This plate closes the outer side of a robot's track and carries the drive sleeve's outer bearing. Datum is the drive axis; u runs along the track, w up.

- Bearing cup at (0, 0): 42 mm pilot, four M4 on a 51 mm circle at 45 degrees. Up to 1.1 kN in the plate's plane. Errors of 0.3 mm along the axis must not load the bearing.
- Idler axle at (-495, 0), held by an M6 screw; it shifts from -4 to +2 mm in u.
- Frame spacers, M5: (-340, ±44), (-132, ±44), (-415, 0).
- Wheel arm outside: an M5 screw from outside at (-545, 7), pulling 370 N sideways.
- A battery, 171 x 69 mm with corners of 17 mm radius, comes out sideways, centred at (-244, 0). A hand must reach its plug at the end nearer the drive axis. The lid takes M3 screws at (-223 ±64, ±43).
- The belt's pitch line has a 70 mm radius round both axes; its teeth reach 3.4 mm inside.

Wet grit. Eight a year.

The plate must be stiff in its plane and soft across it. I laser-cut it from 2.28 mm 6061 and anodise it. The cup's pilot presses on it with 1,100 / (42 x 2.28) = 11 MPa, which is little. Across the plate, the free end carries the bearing 132 mm past the last spacers. Taken as a plain strip 126 mm wide, it gives 0.3 mm for about 3 N, so the bearing isn't forced.

The outline follows the belt 7 mm inside its pitch line, 3.6 mm clear of the teeth. The battery opening is 216 x 71 mm. It passes the pack and leaves 43 mm beside the plug for fingers. The idler's slot allows the full 6 mm.

The arm's screw and the lid's screws come from outside, and 2.28 mm is too thin for good threads. Their holes, 6.4 and 4.2 mm, take clinch nuts from behind. A further slot of 42 x 24 mm lies at u = -377.

CAD program (build123d, mm):

```python
"""Outer plate."""

import math
from build123d import *

THIN_PLATE = 2.28
CUT_PLAY = 0.4  # of a pilot in a cut hole
CLEAR = {3: 3.4, 4: 4.5, 5: 5.5, 6: 6.6}
CLINCH = {3: (4.2, 6.3, 1.5), 4: (5.4, 7.9, 2), 5: (6.4, 8.7, 2)}  # hole, body, height
TOOTH_PITCH = 10
PULLEY_TEETH = 44
TRACK_TEETH = 143
PLATE_EDGE = 7  # the side plates end so far inside the pitch line, where a belt that is pushed in cannot reach them
CAM_RISE = 6  # of the snail cams that tension the belts
CAM_SET = 2  # of the rise, with a new belt taut
CUP = (60, 6, 42, 51)  # flange, its thickness, pilot, bolt circle
FRAME_SPACERS = [(-340, 44), (-340, -44), (-132, 44), (-132, -44), (-415, 0)]  # the last also holds the wheel arm
ARM_BOLT = (-545, 7)
GRIP_SLOT = (-377, 42, 24)  # u, length, height
PACK_POCKET = (172, 71)
HATCH_OPENING = (216, PACK_POCKET[1])  # takes the pack, and leaves a hand room at its plug
HATCH_U = -223
HATCH_WINGS = (140, 98, 6)  # length, height, edge to the screws


def polar(radius, angle):
    return radius * math.cos(math.radians(angle)), radius * math.sin(math.radians(angle))


def bolt_circle(diameter, count=4, start=45, centre=(0, 0)):
    return [(centre[0] + x, centre[1] + y) for x, y in (polar(diameter / 2, start + 360 * k / count) for k in range(count))]


def around(centre, offsets):
    return [(centre[0] + x, centre[1] + y) for x, y in offsets]


def corners(width, length, edge):
    return [(i * (width / 2 - edge), j * (length / 2 - edge)) for i in (1, -1) for j in (1, -1)]


def belt_centres(teeth, large, small):
    """The distance between two pulleys at which a belt of so many teeth is taut."""
    centres = teeth * TOOTH_PITCH / 2
    for _ in range(20):
        lean = math.asin((large - small) / centres)
        centres = (teeth * TOOTH_PITCH - math.pi * (large + small) - 2 * lean * (large - small)) / (2 * math.cos(lean))
    return centres


PULLEY_R = PULLEY_TEETH * TOOTH_PITCH / math.tau
TRACK_L = belt_centres(TRACK_TEETH, PULLEY_R, PULLEY_R)
IDLER_SLOT = (-TRACK_L + CAM_SET - CAM_RISE / 2, 0)
HATCH_SCREWS = around((HATCH_U, 0), corners(*HATCH_WINGS))


def wrapped(*circles):
    """The outline of a band drawn counterclockwise round circles (centre, radius)."""
    runs = []
    for (a, ra), (b, rb) in zip(circles, circles[1:] + circles[:1]):
        way = math.degrees(math.atan2(b[1] - a[1], b[0] - a[0]) - math.acos((ra - rb) / math.dist(a, b)))
        runs.append((Vector(a) + Vector(polar(ra, way)), Vector(b) + Vector(polar(rb, way))))
    with BuildSketch() as outline:
        with BuildLine():
            for (start, end), (following, _) in zip(runs, runs[1:] + runs[:1]):
                Line(start, end)
                TangentArc(end, following, tangent=end - start)
        make_face()
    return outline.sketch


def belt_outline(small, centres, lift=0):
    """What a belt encloses, to so far outside its pitch line."""
    return wrapped(((0, 0), PULLEY_R + lift), ((centres, 0), small + lift))


def holes(points, diameter, plane=Plane.XY, depth=None):
    with Locations([plane.location * Pos(*p) for p in points]):
        Hole(diameter / 2, depth)


with BuildPart() as plate:
    extrude(belt_outline(PULLEY_R, -TRACK_L, -PLATE_EDGE), amount=THIN_PLATE)
    with BuildSketch():
        with Locations(IDLER_SLOT):
            SlotCenterToCenter(CAM_RISE, CLEAR[6])
        with Locations((GRIP_SLOT[0], 0)):
            RectangleRounded(*GRIP_SLOT[1:], 8)
        with Locations((HATCH_U, 0)):
            RectangleRounded(*HATCH_OPENING, 8)
    extrude(amount=THIN_PLATE, mode=Mode.SUBTRACT)
    holes([(0, 0)], CUP[2] + CUT_PLAY)
    holes(bolt_circle(CUP[3]), CLEAR[4])
    holes(FRAME_SPACERS, CLEAR[5])
    holes([ARM_BOLT], CLINCH[5][0])
    holes(HATCH_SCREWS, CLINCH[3][0])

result = plate.part
```
